- The large gear of the middle stage in an electric bus's rear-axle gearbox.
- Its pinion has 27 teeth of normal module 4, left-hand, at a helix of 25.84 degrees; the shafts are 220 apart, and the stage must give 72:27.
- It sits on a shaft of 60.09 diameter, between a shoulder and a bearing 64 apart, with a parallel key 18 x 11 x 56.
- The same shaft carries a right-hand pinion, whose thrust should be opposed.
- Torque: 1,680 N m lasting, 4,160 N m peak; up to 1,520 rpm, both ways.
- The casing allows an outside diameter of 340.
- Sprayed and splashed with gear oil.
- 50 a year.

Ratio and pinion fix the teeth: 72 of module 4, right-hand, with a pitch circle of 320 and an outside diameter of 328. Right-hand teeth also make the wheel's thrust oppose that of its neighbour on the shaft.

At peak the mesh carries 4,160 / 0.16 = 26 kN. Over the 62 that the pinion covers, that is 26,000 / (62 x 4) = 105 MPa before the tooth-form factor, so I choose 16MnCr5, case-hardened. The blank is turned, the teeth are hobbed, and bore and flanks are ground after hardening, which distorts them. The face uses the whole 64 of the seat.

A bore of 60 gives 0.09 of shrink on the shaft, and the keyway backs it up. Six holes of 50 on a circle of 179 take out 6 x 1,963 x 64 mm³, or 5.9 kg. They leave a rim about 40 deep under the teeth, and the keyway lies midway between two of them.

The part in FreeCAD (millimetres):

```python
"""Second wheel."""

import math
import FreeCAD as App
import Part
from FreeCAD import Vector


def sin(degrees):
    return math.sin(math.radians(degrees))


def cos(degrees):
    return math.cos(math.radians(degrees))


def tan(degrees):
    return math.tan(math.radians(degrees))


def ring(diameter, count, first=0):
    return [(diameter / 2 * cos(first + 360 * k / count), diameter / 2 * sin(first + 360 * k / count)) for k in range(count)]


STAGES = [(6, 57, 19, 240), (4, 72, 27, 220), (4, 63, 21, 176)]  # normal module, wheel, pinion, centre distance: 24 : 1 in all
HELIX = {stage: math.degrees(math.acos(stage[0] * (stage[1] + stage[2]) / 2 / stage[3])) for stage in STAGES}  # 18.2, 25.8 and 17.3 degrees
BACKLASH = 0.3
SHOULDER = 90
WHEEL_WIDTH = 64
WHEEL_SEAT = 60
PINION_FACES, PINION_HANDS = [(-72, 12), (24, 88), (-88, -28)], (1, -1, 1)  # a layshaft's wheel and pinion have the same hand, so that their thrusts oppose
AXIS = Vector(0, 0, 1)


def spun(profile):
    """Revolves corners (radius, height) about the Z axis."""
    points = [Vector(r, 0, z) for r, z in profile]
    section = Part.Face(Part.makePolygon(points + points[:1]))
    return section.revolve(Vector(0, 0, 0), AXIS, 360)


def sleeve_profile(outer, bore, length, lead=0.8):
    r, b = outer / 2, bore / 2
    return [(b, lead), (b + lead, 0), (r - lead, 0), (r, lead), (r, length - lead), (r - lead, length), (b + lead, length), (b, length - lead)]


def drilled(profile, *patterns):
    """A turned piece with holes along its axis: (diameter, spots, from, to)."""
    drills = [
        Part.makeCylinder(diameter / 2, end - start, Vector(u, v, start))
        for diameter, spots, start, end in patterns
        for u, v in spots
    ]
    return spun(profile).cut(drills)


def tooth_gap(module, teeth, helix):
    """(radius, half angle) of the gap that a hob cuts, square to the axis: the root's trochoid, then the involute."""
    pitch, tip_round, half = module * teeth / 2 / cos(helix), 0.22 * module, math.pi * module / 4 + BACKLASH / 2
    depth, pressure = 1.25 * module - tip_round, math.atan(tan(20) / cos(helix))
    land = half - depth * tan(20) - tip_round / cos(20)
    gap = []
    for a in (0, 30, 48, 60, 70):
        sunk = depth + tip_round * cos(a)
        x, y = sunk * tan(a) * cos(helix), pitch - sunk
        gap.append((math.hypot(x, y), math.atan2(x, y) - (x - (land + tip_round * sin(a)) / cos(helix)) / pitch))
    form = gap[-1][0]
    for k in range(1, 7):
        radius = form + (pitch + 1.25 * module - form) * k / 6
        roll = math.acos(pitch * math.cos(pressure) / radius)
        gap.append((radius, half / cos(helix) / pitch - math.tan(pressure) + pressure + math.tan(roll) - roll))
    return gap


def spline(points):
    curve = Part.BSplineCurve()
    curve.interpolate(points)
    return curve.toShape()


def cut_teeth(blank, stage, teeth, start, end, shift=0):
    """Helical gaps, in step with the other gear's at the middle of the pinion; shift: where the piece's origin lies on its shaft."""
    k, gap = STAGES.index(stage), tooth_gap(stage[0], teeth, HELIX[stage])
    twist = PINION_HANDS[k] * (1 if teeth == stage[2] else -1) * math.degrees(2 * sin(HELIX[stage]) / stage[0] / teeth)
    left, right = ([Vector(r * math.cos(a), s * r * math.sin(a), 0) for r, a in gap] for s in (-1, 1))
    section = Part.Wire([
        spline(left),
        Part.makeLine(left[-1], right[-1]),
        spline(right),
        Part.makeLine(right[0], left[0]),
    ])
    heights = [start - 0.5 + (end - start + 1) * n / 4 for n in range(5)]
    sections = []
    for z in heights:
        turn = App.Rotation(AXIS, twist * (z + shift - sum(PINION_FACES[k]) / 2))
        sections.append(section.transformed(App.Placement(Vector(0, 0, z), turn).toMatrix()))
    cutter = Part.makeLoft(sections, True, False, False, 8)
    return blank.cut([cutter.rotated(Vector(0, 0, 0), AXIS, 360 * n / teeth) for n in range(teeth)])


def wheel_blank(stage, bore, width):
    return sleeve_profile(round(stage[0] * (stage[1] / cos(HELIX[stage]) + 2), 1), bore, width, 1.5)


def lightening(stage):
    return ring(stage[0] * stage[1] / cos(HELIX[stage]) * 0.56, 6, 30)


stage = STAGES[1]
shift = SHOULDER - WHEEL_WIDTH

part = drilled(wheel_blank(stage, WHEEL_SEAT, WHEEL_WIDTH), (50, lightening(stage), 0, WHEEL_WIDTH))
part = part.cut(Part.makeBox(WHEEL_SEAT / 2 + 4.4, 18, WHEEL_WIDTH, Vector(0, -9, 0)))  # keyway to DIN 6885
part = cut_teeth(part, stage, stage[1], 0, WHEEL_WIDTH, shift)

result = part.removeSplitter()
Part.show(result)
```
